The shaft carries one rotor of a small quadcopter and links its gear to the propeller. It turns at 7,800 rpm with up to 4.9 mN·m. The worst case is a lost blade: the other one then pulls sideways with 9 N, 17.25 mm above the datum.

All heights are from the top face of the lower bush.

- Lower bush: bore 1.5 mm, from -2.0 to 0, closed floor beneath it.
- Gear hub: acetal, bore 1.448 mm, pressed on between 0.3 and 7.9 mm.
- Upper bush: bore 1.5 mm, from 7.9 to 9.9 mm.
- Propeller hub: ABS, bore 1.368 mm, pressed on from 10.96 mm up; its bore ends at 14.8 mm.

The gear goes on first. The shaft is then pushed up through the upper bush, and the propeller hub is pressed on from above. Both must hold by grip alone. The air may be damp. Each craft has four, so 1,200,000 a year.

Both press fits need a knurl, and the upper one has to pass through a 1.5 mm bush on its way in. That settles the shape: 1.46 mm in diameter, and 1.38 mm over the last 4.5 mm. The knurl's crests on the thinner tip still clear the bush. The short taper between the two diameters ends 0.1 mm above the upper bush, so nearly all of that bush bears on the full diameter.

A plain shaft of these diameters is only 0.012 mm over the hubs' bores, too little to trust in plastic. So it has two straight knurls of 24 ridges, with crests 0.08 mm over the bores: 1.528 mm across from 3.5 to 8 mm above the shaft's foot, for the gear, and 1.448 mm across from 12.4 to 15.7 mm, for the propeller hub. The crests rise 0.034 mm over the plain surface, and the grooves between them sink as far below it.

The length is 16.2 mm. It leaves 0.3 mm to the floor below and 0.3 mm to the end of the hub's bore, so the shaft touches bottom at neither end.

With one blade gone, 9 N x 7.35 mm = 66 N·mm bends the tip, and 32 x 66/(π x 1.38³) = 256 MPa. The upper knurl begins 0.8 mm higher. There the moment is down to 59 N·mm, but the grooves leave a core of only 1.312 mm, which makes 266 MPa. Hard-drawn 304 wire stands that and doesn't rust. Torque adds only about 11 MPa.

At 1.2 million a year I have it cut from bright wire, with tip and points formed in the die and both knurls rolled, rather than turned. The chamfered ends lead it into bushes and hubs.

The model, in FreeCAD:

```python
"""Rotor shaft, propeller end up. z = 0 is its foot, 1.7 mm below the top face of the lower bush."""

import math

import FreeCAD as App
import Part
from FreeCAD import Vector

BUSH_BORE = 1.5
SHAFT_D = BUSH_BORE - 0.04
SHAFT_L = 16.2
TIP_D, TIP_L = 1.38, 4.5  # reduced, so that the knurl for the hub passes through the upper bush
KNURL_GRIP, KNURL_BITE = 0.012, 0.08  # the hubs' bores are this much under the plain size; the crests are this much over the bores
KNURL_RIDGES = 24
KNURLS = [(SHAFT_D, 3.5, 8), (TIP_D, 12.4, 15.7)]  # plain size, from z to z: under the gear and under the propeller hub


def shaft_profile():
    r, tip, step = SHAFT_D / 2, TIP_D / 2, SHAFT_L - TIP_L
    return [(0, 0), (r - 0.2, 0), (r, 0.2), (r, step - 0.15), (tip, step), (tip, SHAFT_L - 0.2), (tip - 0.2, SHAFT_L), (0, SHAFT_L)]


def knurl(d, z0, z1):
    """Straight ridges, rolled: the grooves sink as far below the plain size as the crests rise over it."""
    crest = (d - KNURL_GRIP + KNURL_BITE) / 2
    radii = (crest, d - crest)
    outline = []
    for k in range(2 * KNURL_RIDGES):
        a = math.pi * k / KNURL_RIDGES
        outline.append(Vector(radii[k % 2] * math.cos(a), radii[k % 2] * math.sin(a), z0))
    return Part.Face(Part.makePolygon(outline + outline[:1])).extrude(Vector(0, 0, z1 - z0))


points = [Vector(x, 0, z) for x, z in shaft_profile()]
profile = Part.Face(Part.makePolygon(points + points[:1]))
shaft = profile.revolve(Vector(0, 0, 0), Vector(0, 0, 1), 360)
# each knurl takes the place of the plain surface round a core
for d, z0, z1 in KNURLS:
    base = Vector(0, 0, z0)
    ring = Part.makeCylinder(d, z1 - z0, base).cut(Part.makeCylinder(d / 4, z1 - z0, base))
    shaft = shaft.cut(ring).fuse(knurl(d, z0, z1)).removeSplitter()

result = shaft
Part.show(result)
```
